The two side frames of a power chair are tied by one cross member, which also carries the drive box. A bracket at each end joins it to the frame beam. Design that bracket.

Datum: a point on the beam's centreline, on its inner face; s along the beam, t square to it and upward.

- The beam is 62 mm high. Behind its inner face, ribs at t = -13 and +13 can take M6 threads 15 mm deep.
- The cross member is 60 mm wide along s and 30 mm high, centred at s = 0, t = 106. Its end has M5 screw ports at s = ±13, t = 106 ± 8.
- The member's end face lies 12 mm inboard of the beam's inner face.
- When one front wheel hits a kerb, the other side's drive pushes on with 354 N. Over the 456 mm member this puts about 80 N m on each bracket.
- Outdoor use, wiped daily.
- 400 a year, for left and right.

A flat plate fills the 12 mm between beam and member, so I mill it from 12 mm 6061-T6. It is 62 mm wide and 152 mm long, from the beam's lower edge to the member's top. It is symmetrical about its long axis, so one piece serves both sides.

Four M6 countersunk screws at s = ±20 go outward into the beam's ribs. Four M5 ones go inward into the member's ports. Each set is sunk in the face away from its thread, so both faces stay flat.

Two 36 x 18 mm slots lighten the span between the joints. They leave 26 mm of width: 26 x 12² / 6 = 624 mm³. If the whole 80 N m bent the plate there, the stress would be about 130 MPa, against a yield of 240.

A 24 x 40 mm pocket, 9 mm deep, takes out metal between the lower screws. It faces the beam, so it is hidden and collects no dirt.

The model, in build123d:

```python
"""Box bracket. x runs along s, y along t, z outward from the cross member's end face; the brief's datum, on the beam's inner face, is at z = 12."""

import math
from functools import cache
from build123d import *

def facing(way, *points):
    """Places of holes and screws: each has +Z pointing out of the work, along way."""
    return [Location(Plane(p, z_dir=way)) for p in points]


UP = (0, 0, 1)
DOWN = (0, 0, -1)
HEAVY_T = 12
CLEAR = {3: 3.4, 4: 4.5, 5: 5.5, 6: 6.6, 8: 9}
SUNK_HEAD = 2.24  # ISO 10642: head over thread
BEAM_H = 62
BEAM_PORT = 13
BRACKET_S = 136
BRACKET_SCREWS = [(BRACKET_S + s, t) for s in (-20, 20) for t in (-BEAM_PORT, BEAM_PORT)]
BRACKET_W = 62
MEMBER_T = 106
MEMBER_H = 30
BRACKET_SLOTS, BRACKET_SLOT = (45, 75), (36, 18)
BRACKET_POCKET, BRACKET_POCKET_T, BRACKET_POCKET_DEEP = (24, 40), -6, 9  # against the beam, between the screws
MEMBER_PORT = 13
MEMBER_PORTS = [(s, t) for s in (-MEMBER_PORT, MEMBER_PORT) for t in (-8, 8)]
BOX_T = MEMBER_T + MEMBER_H / 2  # underside of the drive box


def outline(*corners):
    """A face from corners (x, y) or (x, y, radius)."""
    points, rounds = [Vector(c[0], c[1]) for c in corners], []
    for k, p in enumerate(points):
        back, on = (points[k - 1] - p).normalized(), (points[(k + 1) % len(points)] - p).normalized()
        r, half = (corners[k][2] if len(corners[k]) > 2 else 0), math.radians(back.get_angle(on)) / 2
        rounds.append((p + back * r / math.tan(half), p + (back + on).normalized() * (r / math.sin(half) - r), p + on * r / math.tan(half), r))
    edges = []
    for (start, middle, end, r), following in zip(rounds, rounds[1:] + rounds[:1]):
        if r:
            edges.append(Edge.make_three_point_arc(start, middle, end))
        if (following[0] - end).length > 1e-6:
            edges.append(Edge.make_line(end, following[0]))
    face = Face(Wire(edges))
    return face if face.normal_at().Z > 0 else -face


def profile(*corners):
    """The half section (radius, z) of a round piece, for revolving about Z."""
    return Plane.XZ * outline(*corners)


def drill(places, d, depth, sink=0):
    """Holes of diameter d, countersunk to sink."""
    mouth = [(sink / 2, 0), (d / 2, (d - sink) / 2)] if sink else [(d / 2, 0)]
    with Locations(*places):
        add(Solid.revolve(profile((0, 0), *mouth, (d / 2, -depth), (0, -depth)), 360, Axis.Z), mode=Mode.SUBTRACT)


def countersink(places, m, depth):
    drill(places, CLEAR[m], depth, SUNK_HEAD * m)


def on_face(z, points, way=UP):
    return facing(way, *[(x, y, z) for x, y in points])


BRACKET_LOWER = on_face(0, [(s - BRACKET_S, t) for s, t in BRACKET_SCREWS], DOWN)
BRACKET_UPPER = on_face(HEAVY_T, [(s, MEMBER_T + t) for s, t in MEMBER_PORTS])


@cache
def make_box_bracket():
    with BuildPart() as bracket:
        with BuildSketch():
            with Locations((0, (BOX_T - BEAM_H / 2) / 2)):
                RectangleRounded(BRACKET_W, BOX_T + BEAM_H / 2, 2)
            with Locations(*[(0, t) for t in BRACKET_SLOTS]):
                SlotOverall(*BRACKET_SLOT, mode=Mode.SUBTRACT)
        extrude(amount=HEAVY_T)
        with BuildSketch(Plane.XY.offset(HEAVY_T)), Locations((0, BRACKET_POCKET_T)):
            RectangleRounded(*BRACKET_POCKET, 5)
        extrude(amount=-BRACKET_POCKET_DEEP, mode=Mode.SUBTRACT)
        countersink(BRACKET_LOWER, 6, HEAVY_T)
        countersink(BRACKET_UPPER, 5, HEAVY_T)
    return bracket.part


result = make_box_bracket()
```
